Between a vacuum valve's body and its actuator sits a plate that carries the fixed end of the bellows. I need that plate. Heights are from its sealing face on the body, positive towards the actuator.

The body has a 36 mm bore, which should centre the plate, and an O-ring in a groove 38 to 43.2 mm across that presses on the sealing face. The bellows, 32 mm outside with an 18 mm bore and 0.12 mm foil, comes up through that bore and ends at height 2.5 mm; the joint is at its inner edge. On the other side, the bonnet is 57 mm across. It has a 22.9 mm spigot 1.2 mm long to be centred, and inside that a 16 mm boss 4 mm long.

Four M4 bolts on a 50 mm circle pass through, clamping with 9 kN in all; their length leaves this plate 5 mm at most. One side is high vacuum, baked at 150 °C, the other air. Make 1,500 a year.

Three depths add up to the thickness: a 2.5 mm pocket for the bellows' end, a 0.5 mm weld lip, and a 1.5 mm recess for the bonnet's spigot. That is 4.5 mm, within the bolts' limit.

The lip surrounds an 18 mm bore, equal to the bellows' bore. It is thin so that it melts together with the foil. The bonnet's boss passes through with 1 mm a side.

The pocket is 33.6 mm across, 0.8 mm clear of the bellows all round. Its wall continues 1.5 mm below the sealing face as a 35.9 mm register, which centres the plate in the body. The 23 mm recess centres the bonnet.

The outside is 57 mm, like the bonnet, with 4.3 mm bolt holes outside the O-ring.

It is turned from 304 stainless, which welds to the bellows. Register, sealing face and pocket are cut in one chucking, so the bellows hangs true to the body.

The part in CadQuery (millimetres):

```python
"""Bellows flange."""

import cadquery as cq

EDGE, PLAY = 0.3, 0.1  # broken edges; play on the register's diameter
FLANGE_D = 57
BELLOWS_FLANGE_T = 4.5
BODY_BORE = 36
BOLT_CIRCLE, BOLTS, BOLT_START = 50, 4, 45
BOLT_HOLE = 4.3
BELLOWS_BORE = 18
WELD_LIP = 0.5
POCKET_D, POCKET, REGISTER, RECESS_D = 33.6, 2.5, 1.5, 23

# flange disc with the register below it
flange = (
    cq.Workplane("XY")
    .circle(FLANGE_D / 2)
    .extrude(BELLOWS_FLANGE_T)
    .edges("%CIRCLE")
    .chamfer(EDGE)
    .faces("<Z")
    .workplane(origin=(0, 0, 0))
    .circle((BODY_BORE - PLAY) / 2)
    .extrude(REGISTER)
    .faces("<Z")
    .edges()
    .chamfer(EDGE)
)

# pocket from below
flange = (
    flange.faces("<Z")
    .workplane(origin=(0, 0, 0))
    .circle(POCKET_D / 2)
    .cutBlind(-(REGISTER + POCKET))
)

# the recess centres the bonnet, and leaves a weld lip at the bore
flange = (
    flange.faces(">Z")
    .workplane(origin=(0, 0, 0))
    .cboreHole(BELLOWS_BORE, RECESS_D, BELLOWS_FLANGE_T - POCKET - WELD_LIP)
)

result = (
    flange.faces(">Z")
    .workplane(origin=(0, 0, 0))
    .polarArray(BOLT_CIRCLE / 2, BOLT_START, 360, BOLTS)
    .hole(BOLT_HOLE)
)
```
